Each rear caster of a load-carrying robot hangs under a removable plate, one on the left and one on the right as mirror images; 400 are needed a year. From the swivel axis, with x to the tail and y outboard, the chassis offers three M8 threaded bosses at (-69, -37), (-30, 73) and (63, -50). The caster has a 76 mm square top, 5 mm thick, with M8 holes on a 60 mm square and a trail of 22 mm. Posts with M5 studs stand on top at (-51, -53), (10, 47), (39, -53) and (56, -3). A battery lies 83 mm inboard, and a control box 76 mm ahead from y = 33 outward. One caster may take 2.5 kN.

The plate lies on top of three bosses, so it sits without rocking. The floor pushes caster and plate up, away from the bosses, so the three M8 chassis screws carry the load in tension: at most 1.5 kN in one, against about 25 kN of clamping force in a tightened M8 screw of class 10.9. With the wheel swung toward it, the boss at (63, -50) takes about 57 % of the load at a lever of 80 mm: 115 N m. Counting a width of only 80 mm, 12 mm of S355 sees 60 MPa. The thickness also gives the caster's M8 screws enough thread, so no nuts are needed on top.

The outline is laser cut close round the bosses, with its front edge slanted past the control box. Holes are 9 mm for the chassis screws, and tapped M8 and M5 for caster and posts. All of them go straight through and none is countersunk, so the same plate turned over fits the other side. With its trail the wheel can stand about 2 mm outside the triangle of bosses; the plate then presses on the boss at (-69, -37) with about 50 N, and that boss holds the small tilt.

The part in CadQuery (millimetres):

```python
"""Caster plate. Drawn for the right side; the left one lies the other way up. x and y count from the robot's middle, so the swivel axis stands at (335, 185)."""

import cadquery as cq

CLEAR = {3: 3.4, 4: 4.5, 5: 5.5, 6: 6.6, 8: 9, 10: 11}
CORNER_SCREW = (391, 182)
CASTER_HOLES = 60
REAR_CASTER = (335, 185)
PLATE_T = 12
PLATE_SCREWS = [(266, 148), (305, 258), (398, 135)]
PLATE_SHAPE = [(253, 118), (411, 118), (405, 197), (320, 274), (290, 274), (253, 165)]
PLATE_CORNER_R = 12
TRAY_POSTS = [(284, 132), (345, 232), (374, 132)]


result = (
    cq.Workplane("XY")
    .polyline(PLATE_SHAPE)
    .close()
    .extrude(PLATE_T)
    .edges("|Z")
    .fillet(PLATE_CORNER_R)
    .faces(">Z")
    .workplane(origin=(*REAR_CASTER, 0))
    .rarray(CASTER_HOLES, CASTER_HOLES, 2, 2)
    .hole(8)
    .faces(">Z")
    .workplane(origin=(0, 0, 0))
    .pushPoints(PLATE_SCREWS)
    .hole(CLEAR[8])
    .faces(">Z")
    .workplane(origin=(0, 0, 0))
    .pushPoints(TRAY_POSTS + [CORNER_SCREW])
    .hole(5)
)
```
